- Closes a show drone's hull from below and carries the lamp that the drone lands on.
- Heights are from the floor, plan positions from the centre, with x along the battery.
- Upper half: a hub 79 mm across with four arms, two battery pods and two struts that reach y ±124; joint at z 65.5, wall 1.2 mm. Its bosses take eight 2 mm screws, two in each of four arms, 21 and 66 mm along from the motor's axis and 4 mm aside toward the nearer strut, and four 1.6 mm screws at x ±88, y ±12.3. The motors' axes are at x ±82.5, y ±82.5, and the arms run inward from them at 43° to x.
- Rotor guards: two 1.6 mm screws at x 0, y ±111 pass up through both halves into them.
- In the pods: a battery pack from x -88.5 to 47.9, and a parachute tube from x 56.6, whose hatch snaps behind a bead at the right pod's end. A 1.6 mm screw along x, at y 0, z 48.5, holds the left pod's end cap.
- Lamp: four 5 mm metal bosses press up at z 40, at x ±15, y ±23.5, with M2 threads. Landing puts 275 N through them. Its leads and plug need a 15.6 by 5 mm opening at y 23.5.
- Launch case: the drone must rest on a flat deck 8.5 mm below charging contacts whose tips are at z 59.5, y ±118. The deck is clear beyond y ±45; between, a pocket takes the lamp.
- Rain enters at the motors, at the arms' outer ends; electronics are in the hub.
- Yearly need: 60,000.

Contacts at z 59.5 and a deck 8.5 mm lower put the resting height at z 51. A keel block 11 by 8.6 mm under each strut, at y ±79.5, reaches exactly there and lands where the deck is clear. Both blocks stand at x 0 and are only 8.6 mm wide along x, so they set the height, and the pocket round the lamp must keep the drone from tipping.

The shell is injection moulded in PC-ABS, 1.2 mm thick. The lamp's four bosses try to punch through the neck's floor: even at 1.2 mm, 275 N over 4 × π × 5 × 1.2 = 75 mm² would be 3.7 MPa in shear, which is little. Bending is worse: each boss brings 69 N close to the neck's wall, and a floor held there takes up to 69 / π = 22 N·mm per mm. At 1.2 mm that would be 6 × 22 / 1.2² = 92 MPa, while PC-ABS yields at about 55. The wall takes the same bending at the corner. So both are thickened inward to 2 mm, the floor within 8 mm of each lamp screw and the wall beside it up to z 50, which brings this to 6 × 22 / 2² = 33 MPa. The lamp's screws seat on the thick floor at z 42, 0.8 mm higher than on a plain one, and 6 mm screws still reach 4 mm into the bosses. A kerb stiffens the lead opening.

A lip 1.2 mm high and 0.9 wide stands inside the upper wall with 0.2 to 0.3 mm of play, and aligns the halves. The heads of the twelve screws that join the halves sit in deep recesses, 1.2 mm under the joint, so short screws do. Those of the guards' two long screws sit 2.5 mm under it.

A 1 mm dam crosses each arm 30 mm from the motor's axis, with a 1.6 mm drain before it. More drains lie in the keels and the neck's floor.

CAD program (build123d, mm):

```python
"""Lower shell."""

import functools
import math
from build123d import *

PART = 65.5  # height of the parting line
WALL = 1.2
LEAN = 10  # of the sides of arms, struts and pods
HUB_R, RIM_R, RIM_Z = 39.5, 36.2, 93.5
NECK_R, NECK_Z = 33.5, 40
DECK_Z = 87.2
WELL_R = 35  # inside the rim
DRAIN, DRAIN_R, DAM_AT = 1.6, 31, 30
LIP_H, LIP_OUT, LIP_IN = 1.2, 1.5, 2.4
ARM_ANGLE = 43
ARM_TOP = [(8, 8, 5.6, 5), (86, 9.6, 14.8, 5)]
ARM_LOW = [(8, 8, 4.5, 5), (86, 9.6, 6.2, 5.6)]
ARM_STEP, ARM_FLAT_Z, ARM_STEP_SLOPE = 18.5, 71, 40
STRUT_TOP = [(32, 9.9, 11.7, 6.4), (126, 6.9, 3.4, 4.8)]
STRUT_LOW = [(32, 9.9, 6.2, 6), (126, 6.9, 4.4, 4.1)]
STRUT_TIP, STRUT_NOSE = 124, 4.4
BEVEL_Y, BEVEL_SLOPE = 118.5, 25
KEEL, KEEL_Y, KEEL_Z = (11, 8.6), 79.5, 51  # the block under each strut
POD_X = 95
POD_TOP = [(-POD_X, 15.5, 26, 3.5), (POD_X, 15.5, 26, 3.5)]
POD_LOW = [(-POD_X, 15.5, 22, 5.5), (POD_X, 15.5, 22, 5.5)]
POD_MID = 67.5
END_SCREW = 19
POD_SCREW, POD_BOSS = (88, 12.3), 5.4
ARM_SCREWS, ARM_SCREW_SIDE = (21, 66), 4
POST_Y = 111
POST_SEAT_Z = 63
CONTACT_Y = 118
SEAT_Z = PART - WALL  # under the heads of the shell screws
CLEAR = 2.2
RECESS = 4.2
SMALL_BOSS, SMALL_PILOT, SMALL_CLEAR, SMALL_RECESS = 3.6, 1.25, 1.8, 3.4
MOTOR = 82.5  # half the spacing
CORNERS = {"front left": (-1, -1), "front right": (1, -1), "rear right": (1, 1), "rear left": (-1, 1)}
CUP_TOP, CUP_BOTTOM, CUP_R_TOP, CUP_R_BOTTOM = 71.5, 57.5, 12.2, 13.6
FINS = 40
COLLAR_SCREW = (15, 23.5)
LAMP_PAD_D, LAMP_PAD_T, LAMP_PAD_Z = 16, 2, 50  # thicker floor and wall at the lamp's screws: width, thickness, top
LED_LEADS_Y = 23.5
LEAD_SLOT = (15.6, 5)
CELL_D = 18.4
PACK_X = -20.3
PACK_Z = 64.95
ROW = 9.85
CELL_Z = (PACK_Z - ROW, PACK_Z + ROW)
SLEEVE = 10.4
SLEEVE_RIM = 4
SLEEVE_END = 68.2
SADDLES, PACK_PLAY = (-45, 42), 0.15
GAUGE_BOARD = (-5.7, 13, 5.5)
TUBE_X = 56.6
BEAD = [(7.8, 23), (6.8, 22.35), (6.3, 22.35), (4.8, 23)]


def tan(degrees):
    return math.tan(math.radians(degrees))


def polar(r, degrees):
    return r * math.cos(math.radians(degrees)), r * math.sin(math.radians(degrees))


def ring_of(r, count, start=0):
    return [polar(r, start + k * 360 / count) for k in range(count)]


def four(x, y):
    return [(sx * x, sy * y) for sx, sy in CORNERS.values()]


def arm_place(corner):
    """At the motor's axis on the floor, with x toward the hub."""
    (sx, sy), (dx, dy) = corner, polar(1, ARM_ANGLE)
    return Pos(sx * MOTOR, sy * MOTOR) * Rot(0, 0, math.degrees(math.atan2(-sy * dy, -sx * dx)))


def strut_roof(y):
    (y0, _, h0, _), (y1, _, h1, _) = STRUT_TOP
    return PART + h0 + (h1 - h0) * (abs(y) - y0) / (y1 - y0)


ARMS = [arm_place(c) for c in CORNERS.values()]
STRUTS = [Rot(0, 0, -90), Rot(0, 0, 90)]
ARM_BOSSES = [arm_place(c) * Pos(s, -ARM_SCREW_SIDE * c[0] * c[1]) * Rot(0, 0, -90 * c[0] * c[1]) for c in CORNERS.values() for s in ARM_SCREWS]
POD_BOSSES = [Pos(x, y) * Rot(0, 0, math.copysign(90, y)) for x, y in four(*POD_SCREW)]
POSTS = [(0, -POST_Y), (0, POST_Y)]
CONTACTS = [(0, -CONTACT_Y), (0, CONTACT_Y)]
COLLAR_SCREWS = four(*COLLAR_SCREW)
PACK = Pos(PACK_X, 0, PACK_Z) * Rot(90, 0, 0)  # y up, z forward


def peg(d, root, tip, draft=0.6):
    """A round boss or core pin along z: d across at its tip, wider toward its root."""
    radii = (d / 2 + abs(tip - root) * tan(draft), d / 2)[:: 1 if tip > root else -1]
    base = Plane.XY.offset(min(root, tip))
    return Solid.make_cone(*radii, abs(tip - root), base) if draft else Solid.make_cylinder(d / 2, abs(tip - root), base)


def bore(d, z0, z1):
    return peg(d, z0, z1, 0)


def faceted(rings, radius=0):
    """A solid of flat faces through rings of points; the edges that run from ring to ring are rounded."""
    sides = [[a[k - 1], a[k], b[k], b[k - 1]] for a, b in zip(rings, rings[1:]) for k in range(len(a))]
    solid = Solid(Shell([Face(Wire.make_polygon(points)) for points in (rings[0], *sides, rings[-1])])).fix()
    middles = [(Vector(side[1]) + Vector(side[2])) / 2 for side in sides]
    return solid.fillet(radius, [e for e in solid.edges() if any((e @ 0.5 - m).length < 0.001 for m in middles)]) if radius else solid


def rib(length, width, root, tip, at=(0, 0), draft=0.6, radius=0):
    """A rib or pocket along z: length by width at its tip, larger toward its root."""
    grown = ((root, abs(tip - root) * tan(draft)), (tip, 0))
    return faceted([[(at[0] + x, at[1] + y, z) for x, y in four(length / 2 + g, width / 2 + g)] for z, g in grown], radius)


def turned(points):
    """A solid of revolution from (radius, height) points."""
    return Solid.revolve(Face(Wire.make_polygon([(r, 0, z) for r, z in points])), 360, Axis.Z)


def side_view(points, width=40):
    """A prism across y from (x, z) points."""
    return Solid.extrude(Face(Wire.make_polygon([(x, -width / 2, z) for x, z in points])), (0, width, 0))


def lead_slot(z0, z1, grow=0, draft=0):
    """The slot for the lamp's leads, or a kerb round it."""
    with BuildPart() as p:
        with BuildSketch(Plane.XY.offset(z0)), Locations((0, LED_LEADS_Y)):
            SlotOverall(LEAD_SLOT[0] + 2 * grow, LEAD_SLOT[1] + 2 * grow)
        extrude(amount=z1 - z0, taper=draft)
    return p.part


def limb_points(half, high, flat, inset=0, past=0):
    """The six corners of a half shell's section: leaning sides, facets at 45 degrees, a flat."""
    half, high, flat = half - inset / math.cos(math.radians(LEAN)), high - inset, flat - inset * tan(22.5)
    knee = (flat + high - half) / (1 - tan(LEAN))
    right = [(half + past * tan(LEAN), -past), (half - knee * tan(LEAN), knee), (flat, high)]
    return right + [(-y, z) for y, z in reversed(right)]


def limb(rows, side, inset=0):
    """An arm, strut or pod along x, above (side 1) or below (-1) the parting line and a little past it."""
    solid = faceted([[(x, y, PART + side * z) for y, z in limb_points(*sizes, inset, 2)] for x, *sizes in rows])
    ridges = [e for e in solid.edges() if abs((e % 0).X) > 0.1 and all((v.Z - PART) * side > 0 for v in e.vertices())]
    return solid if inset else solid.fillet(1.3, ridges)


def arm(side, inset=0):
    """A limb whose top steps down to a flat beside the motor."""
    x, z = ARM_STEP + inset * tan(ARM_STEP_SLOPE / 2), ARM_FLAT_Z - inset
    step = side_view([(0, z), (x, z), (x + 5 / tan(ARM_STEP_SLOPE), z + 5), (0, z + 5)])
    return limb(ARM_TOP, side, inset) - step if side > 0 else limb(ARM_LOW, side, inset)


def strut(side, inset=0):
    """A limb that ends in a blunt, faceted nose, with a bevel on top and a keel block below."""
    def ring(high):
        back = inset + high * tan(LEAN if side > 0 else 25)
        x, y = STRUT_TIP - back, STRUT_NOSE - back * tan(22.5)
        return [(u, v, PART + side * high) for u, v in ((0, -15), (x + y - 15, -15), (x, -y), (x, y), (x + y - 15, 15), (0, 15))]

    body = limb(STRUT_TOP if side > 0 else STRUT_LOW, side, inset) & faceted([ring(-3), ring(15)])
    if side < 0:
        return body + rib(KEEL[0] - 2 * inset, KEEL[1] - 2 * inset, PART - 2, KEEL_Z + inset, (KEEL_Y, 0), radius=1.6 - inset)
    z = strut_roof(BEVEL_Y) - inset / math.cos(math.radians(BEVEL_SLOPE))
    return body - side_view([(BEVEL_Y - 3, z + 3 * tan(BEVEL_SLOPE)), (BEVEL_Y + 9, z - 9 * tan(BEVEL_SLOPE)), (BEVEL_Y + 9, z + 3)])


def hub(side, inset=0, end=None):
    r1, z1 = (RIM_R, RIM_Z) if side > 0 else (NECK_R, NECK_Z)
    heights = (PART - 2 * side, end or z1)
    wall = [(HUB_R - inset + (r1 - HUB_R) * (z - PART) / (z1 - PART), z) for z in heights]
    return turned([(0, heights[0]), *wall, (0, heights[1])])


def motor_cup(inset=0, top=CUP_TOP):
    r_top = CUP_R_BOTTOM + (CUP_R_TOP - CUP_R_BOTTOM) * (top - CUP_BOTTOM) / (CUP_TOP - CUP_BOTTOM)
    return turned([(0, CUP_BOTTOM), (CUP_R_BOTTOM - inset, CUP_BOTTOM), (r_top - inset, top), (0, top)])


@functools.cache
def skin(side):
    """The outside of the upper or lower shell, with the limbs blended into the hub."""
    with BuildPart() as p:
        add(hub(side))
        add(limb(POD_TOP if side > 0 else POD_LOW, side))
        with Locations(*ARMS):
            add(arm(side))
        with Locations(*STRUTS):
            add(strut(side))
        ends = (PART - 2 * side, RIM_Z, NECK_Z)
        roots = [e for f in p.faces().filter_by(GeomType.CONE) for e in f.edges() if e.geom_type != GeomType.LINE and all(abs(e.center().Z - z) > 0.01 for z in ends)]
        fillet(roots, 1.2)
        split(bisect_by=Plane.XY.offset(PART), keep=Keep.TOP if side > 0 else Keep.BOTTOM)
    return p.part


@functools.cache
def room(side, inset=WALL):
    """The hollow of the upper or lower shell."""
    with BuildPart() as p:
        add(limb(POD_TOP if side > 0 else POD_LOW, side, inset))
        if side > 0:
            add(rib(2 * (WELL_R + inset), 40, RIM_Z, DECK_Z - inset, draft=2), mode=Mode.SUBTRACT)
        add(hub(side, inset, DECK_Z - inset if side > 0 else NECK_Z + inset))
        with Locations(*ARMS):
            add(arm(side, inset))
        with Locations(*STRUTS):
            add(strut(side, inset))
    return p.part


def end_pilot(side):
    return Pos(0, 0, POD_MID + side * END_SCREW) * Rot(0, 90, 0) * bore(SMALL_PILOT, -POD_X - 1, -POD_X + 4.1)


def pod_ribs(side):
    """Saddles and end stops for the pack, a stop for the parachute tube and a bead for its hatch"""
    root, z, reach = RIM_Z if side > 0 else NECK_Z, CELL_Z[side > 0], SLEEVE_END + PACK_PLAY + WALL / 2
    with BuildPart() as p:
        with Locations(*[(x, 0) for x in SADDLES]):
            add(rib(0.9, 40, root, z + side * 4.5))
        add(PACK * sleeve_back(PACK_PLAY), mode=Mode.SUBTRACT)
        add(Pos(0, 0, z) * Rot(0, 90, 0) * bore(CELL_D + 1, -POD_X, POD_X), mode=Mode.SUBTRACT)
        with Locations((PACK_X - reach, 0)), GridLocations(0, 2 * GAUGE_BOARD[2] + 11, 1, 2):
            add(rib(WALL, 10, root, z - side * 4.5))
        add(rib(WALL, 40, root, z + 4.5 if side > 0 else POD_MID - 19.5, (PACK_X + reach, 0)))
        add(rib(1, 20, root, POD_MID + side * 19.5, (TUBE_X - 0.65, 0)))
        add(side_view([(POD_X - depth, POD_MID + side * high) for depth, high in BEAD], 12))
    return p.part


def plan(inset, z0, z1, taper=0, longer=0):
    """The shells' outline at the parting, set in, as a prism from z0 to z1, where it is set in by taper more."""
    def bar(rows, x0, x1):
        (a, wa, *_), (b, wb, *_) = rows
        return faceted([[(x, s * (wa + (wb - wa) * (x - a) / (b - a) - inset - t), z) for x, s in ((x0 + t, -1), (x1 - t, -1), (x1 - t, 1), (x0 + t, 1))]
                        for z, t in ((z0, 0), (z1, taper))])

    with BuildPart() as p:
        add(turned([(0, z0), (HUB_R - inset, z0), (HUB_R - inset - taper, z1), (0, z1)]))
        add(bar(POD_LOW, -POD_SCREW[0] - longer, POD_SCREW[0] + longer))
        with Locations(*ARMS):
            add(bar(ARM_LOW, ARM_SCREWS[0] - longer, ARM_LOW[1][0]))
        with Locations(*STRUTS):
            add(bar(STRUT_LOW, STRUT_LOW[0][0], POST_Y - 7 + longer))
    return p.part


def lower_fittings():
    """Ledge, bosses and ribs inside the lower shell"""
    with BuildPart() as p:
        add(plan(0, PART, PART - 9, -0.1))
        add(plan(LIP_IN, PART + LIP_H, PART - 10, 0.12, 2), mode=Mode.SUBTRACT)
        with Locations(*ARM_BOSSES):
            add(peg(RECESS + 2.1, NECK_Z, PART, 0.55))
        with Locations(*POD_BOSSES):
            add(peg(POD_BOSS, NECK_Z, PART, 0.55))
        with Locations(*POSTS):
            add(peg(SMALL_RECESS + 2, PART - 6, PART))
        add(rib(6, SMALL_BOSS, NECK_Z, POD_MID - END_SCREW + 1.9, (-POD_X + 1, 0)))
        add(pod_ribs(-1))
        with Locations(*ARMS):  # dams keep water from the motor wells out of the hub
            add(rib(1, 20, NECK_Z, PART - 0.5, (DAM_AT, 0)))
        for at in COLLAR_SCREWS:  # landing bends the floor and the wall here
            add(Pos(at) * peg(LAMP_PAD_D, NECK_Z, LAMP_PAD_Z) - hub(-1, LAMP_PAD_T, NECK_Z + LAMP_PAD_T))
        add(room(-1, WALL / 2), mode=Mode.INTERSECT)
        add(lead_slot(NECK_Z + WALL, NECK_Z + 2 * WALL, WALL))
    return p.part


def drains():
    """Before each dam, in the keels and round the neck's floor"""
    return [*(at * Pos(DAM_AT - 2, 0) * bore(DRAIN, PART - 7, PART - 2) for at in ARMS),
            *(at * Pos(KEEL_Y, 0) * bore(DRAIN, KEEL_Z, KEEL_Z + WALL) for at in STRUTS),
            *(Pos(at) * bore(DRAIN, NECK_Z, NECK_Z + WALL) for at in ring_of(DRAIN_R, 4, 180 / FINS))]


def screw_recesses():
    """The pockets for the screw heads in the lower shell's underside."""
    pockets = [at * peg(d, NECK_Z, SEAT_Z, 0.55) for places, d in ((ARM_BOSSES, RECESS), (POD_BOSSES, SMALL_RECESS)) for at in places]
    return pockets + [Pos(at) * peg(SMALL_RECESS, NECK_Z, POST_SEAT_Z) for at in POSTS]


def shell_lip():
    with BuildPart() as p:
        add(plan(LIP_OUT, PART, PART + LIP_H, 0.1))
        add(plan(LIP_IN, PART + LIP_H, PART - 10, 0.12, 2), mode=Mode.SUBTRACT)
        with Locations(*ARM_BOSSES, *POD_BOSSES):
            add(rib(10, 8, PART + 2, PART), mode=Mode.SUBTRACT)
    return p.part


@functools.cache
def make_lower_shell():
    with BuildPart() as p:
        add(skin(-1))
        add(room(-1), mode=Mode.SUBTRACT)
        add(lower_fittings())
        add(shell_lip())
        add(lead_slot(NECK_Z, NECK_Z + 2 * WALL), mode=Mode.SUBTRACT)
        add(drains(), mode=Mode.SUBTRACT)
        with Locations(*ARMS):
            add(motor_cup(-0.2), mode=Mode.SUBTRACT)
        add(screw_recesses(), mode=Mode.SUBTRACT)
        with Locations(*ARM_BOSSES):
            add(bore(CLEAR, SEAT_Z, PART), mode=Mode.SUBTRACT)
        with Locations(*POD_BOSSES):
            add(bore(SMALL_CLEAR, SEAT_Z, PART), mode=Mode.SUBTRACT)
        with Locations(*POSTS):
            add(bore(SMALL_CLEAR, POST_SEAT_Z, PART), mode=Mode.SUBTRACT)
        with Locations(*CONTACTS):
            add(bore(4, PART - 6, PART - 2), mode=Mode.SUBTRACT)
        with Locations(*COLLAR_SCREWS):
            add(bore(CLEAR, NECK_Z, NECK_Z + LAMP_PAD_T), mode=Mode.SUBTRACT)
        add(end_pilot(-1), mode=Mode.SUBTRACT)
    return p.part


def trough(x0, x1, y, levels):
    """From x0 to x1 in the pack, through levels of z and half height; its ends have draft."""
    return faceted([[((x0 + x1) / 2 + u, y + v, z) for u, v in four(abs(x1 - x0) / 2 + z * tan(0.6), half)] for z, half in levels])


def half_octagon(size, rim):
    """The levels of a trough that is widest at its rim."""
    flat = size * tan(22.5)
    return [(-size, flat), (-flat, size - (rim + flat) * tan(0.6)), (rim, size)]


def sleeve_back(grow=0):
    low, high = (trough(-SLEEVE_END, SLEEVE_END, y, half_octagon(SLEEVE + grow, SLEEVE_RIM + grow)) for y in (-ROW, ROW))
    return low + high


result = make_lower_shell()
```
